This part frames the loading opening of a heated, moist bench chamber and ties chamber, cabinet and door together. Origin: bench level, mid-width, on the upper control panel's fitting plane; x right, y back, z up, in mm.

- Door seal presses on plane y -20, along a rectangle x ±159, z 120 to 318.
- Clear opening: at least 300 x 180.
- Chamber's inner walls, outside the opening at x ±154.5: M4 at y -5, z 158 and 288.
- Control panel on y 0: M4 at x ±150, z 359 and 404; plugs pass at x 0 to 136, z 350 to 401.
- Cover rests on z 429: M4 at x ±58.5, ±108.5, ±158.5, y 12.
- Hinge plates on z 110 and 328: M4 at x -158 and -143, y -10. The door weighs about 1 kg.
- Magnet strip on y -20: M3 at x 170.5, z 159, 225, 291.
- Base walls at x ±177.5: M4 at y -8, z 120.
- 60 °C, ethanol; 600 a year.

The seal needs one flat face without joints, and nearly every neighbour meets a different plane. One folded sheet gives both. I use 1 mm 304 stainless, which takes moisture and ethanol, cut by laser and bent.

From the top the sheet runs as a flange at z 429, a wall on y 0, a 20 mm ledge at z 328 and the seal face on y -20, and ends in a 22 mm flange at z 110. The ledge and the lower flange thus carry the hinge plates directly, and their bends stiffen the edges that hold the door.

The opening is 307 x 186 mm. Its sides turn back 26 mm as jambs, which give the inner walls a face to screw to. Two lugs, 14 mm high, turn back to meet the base walls.

Holes for cover, base, hinges and magnet strip are sized for clinch nuts, as 1 mm is too thin to tap. Those for inner walls and control panel are 4.5 mm clearance holes.

CAD program (FreeCAD, mm):

```python
"""Front frame."""

import math
import FreeCAD as App
import Part
from FreeCAD import Vector

UP = Vector(0, 0, 1)
DOWN = Vector(0, 0, -1)
RIGHT = Vector(1, 0, 0)
FORE = Vector(0, -1, 0)
AFT = Vector(0, 1, 0)
SIDES = (-1, 1)
CLEAR = {3: 3.4, 4: 4.5, 5: 5.5}  # clearance holes
CLINCH = {3: (4.2, 6.3, 1.5), 4: (5.4, 7.9, 2), 5: (6.4, 8.7, 2)}  # clinch nuts: shank, body, height

T, T2 = 1, 1.5  # sheet; every bend has an inside radius of one thickness
HALF = 180
TOP = 430
FRONT = -20
COVER_HEM = 128
INSIDE = HALF - T - T2
FRAME_LOW, LEDGE, FLANGE = 110, 328, 22
MID = (FRAME_LOW + LEDGE) / 2
OPEN_X, OPEN_Z, RETURN = 153.5, 93, 26
FLOOR = 120
PIVOT = (-173, -35)
HINGE_T = 2
STRIKE_X, STRIKE_Z, STRIKE, STRIKE_PITCH = 170.5, 225, (12, 3, 144), 66
FASCIA = Vector(0, 0, 333)
PANEL_Z = 48.5
FASCIA_BOSSES = [Vector(s * 150, 0, z) for s in SIDES for z in (26, 71)]
BOARD_X = (-6, 142)

# each screw has a seat and a direction
TOP_SCREWS = [(Vector(s * x, 12, TOP), UP) for s in SIDES for x in (58.5, 108.5, 158.5)]
FRAME_SCREWS = [(Vector(s * (HALF - T), FRONT + 12, FLOOR), RIGHT * s) for s in SIDES]
BAFFLE_SCREWS = [(Vector(s * OPEN_X, -5, z), RIGHT * -s) for s in SIDES for z in (158, 288)]
STRIKE_SCREWS = [(Vector(STRIKE_X, FRONT - STRIKE[1], STRIKE_Z + k * STRIKE_PITCH), FORE) for k in (-1, 0, 1)]
HINGE_HOLES = [(15, 25), (30, 25)]  # from the pivot
HINGE_FACES = [(FRAME_LOW - HINGE_T, DOWN), (LEDGE + HINGE_T, UP)]
HINGE_SCREWS = [(Vector(PIVOT[0] + x, PIVOT[1] + y, z), out) for z, out in HINGE_FACES for x, y in HINGE_HOLES]
FASCIA_SCREWS = [(FASCIA + b + Vector(0, T, 0), AFT) for b in FASCIA_BOSSES]


def rounded_face(corners, radii):
    """A face with square corners, each rounded to its radius; 0 leaves a corner sharp."""
    edges = []
    before = corners[-1:] + corners[:-1]
    after = corners[1:] + corners[:1]
    for a, p, b, r, next_r in zip(before, corners, after, radii, radii[1:] + radii[:1]):
        u = (a - p).normalize()
        v = (b - p).normalize()
        if r:
            middle = p + (u + v) * (r * (1 - math.sqrt(0.5)))
            edges.append(Part.Arc(p + u * r, middle, p + v * r).toShape())
        edges.append(Part.LineSegment(p + v * r, b - v * next_r).toShape())
    return Part.Face(Part.Wire(edges))


def bent(along, points, t, start, end):
    """A folded strip from start to end along an axis. The points follow one face; the metal lies to their left."""
    axis = {"x": RIGHT, "z": UP}[along]
    face = [Vector(start, u, v) if along == "x" else Vector(u, v, start) for u, v in points]
    left = [axis.cross(b - a).normalize() for a, b in zip(face, face[1:])]
    other = [p + (m + n) * (t / (1 + m.dot(n))) for p, m, n in zip(face, left[:1] + left, left + left[-1:])]
    bends = [2 * t if m.cross(n).dot(axis) > 0 else t for m, n in zip(left, left[1:])]
    radii = [0] + bends + [0, 0] + [3 * t - r for r in reversed(bends)] + [0]
    return rounded_face(face + other[::-1], radii).extrude(axis * (end - start))


def slab(xs, ys, zs):
    """A box between two values of x, of y and of z."""
    spans = (xs, ys, zs)
    return Part.makeBox(*(abs(b - a) for a, b in spans), Vector(*(min(s) for s in spans)))


def bores(seats, d, reach=6):
    """Holes that reach to both sides of each seat."""
    return [Part.makeCylinder(d / 2, 2 * reach, at - out * reach, out) for at, out in seats]


def cable_window(fascia):
    """Lets the plugs through to the board behind a fascia."""
    centre = fascia + Vector(sum(BOARD_X) / 2, -5, PANEL_Z - 6)
    corners = [centre + Vector(x, 0, z) for x, z in ((-68, -26), (-68, 26), (68, 26), (68, -26))]
    return rounded_face(corners, [8] * 4).extrude(Vector(0, 10, 0))


x, top, flat = INSIDE - 2 * T, TOP - T, OPEN_X + 2 * T
frame = bent("x", [(FLANGE + 2, top), (0, top), (0, LEDGE), (FRONT, LEDGE), (FRONT, MID)], T, 2 * T - HALF, HALF - 2 * T)
frame = frame.multiFuse([
    bent("x", [(FRONT, MID), (FRONT, FRAME_LOW), (FRONT + FLANGE, FRAME_LOW)], T, -x, x),
    slab((T - HALF, HALF - T), (FRONT, FRONT + T), (COVER_HEM + 1, LEDGE - 3)),
    bent("z", [(-INSIDE, FRONT + FLANGE), (-INSIDE, FRONT), (INSIDE, FRONT), (INSIDE, FRONT + FLANGE)], T, FLOOR - 7, FLOOR + 7),  # lugs for the base
]).removeSplitter()
frame = frame.cut(slab((-flat - 1, flat + 1), (FRONT, FRONT + T), (MID - OPEN_Z, MID + OPEN_Z)))
frame = frame.cut(cable_window(FASCIA))
jamb = bent("z", [(OPEN_X, FRONT + RETURN), (OPEN_X, FRONT), (flat + 2, FRONT)], T, MID - OPEN_Z + 1.5, MID + OPEN_Z - 1.5)
frame = frame.multiFuse([jamb, jamb.mirror(Vector(0, 0, 0), RIGHT)]).removeSplitter()
frame = frame.cut(bores(TOP_SCREWS + FRAME_SCREWS + HINGE_SCREWS, CLINCH[4][0], 3) + bores(STRIKE_SCREWS, CLINCH[3][0]))
frame = frame.cut(bores(BAFFLE_SCREWS + FASCIA_SCREWS, CLEAR[4]))

result = frame.removeSplitter()
Part.show(result)
```
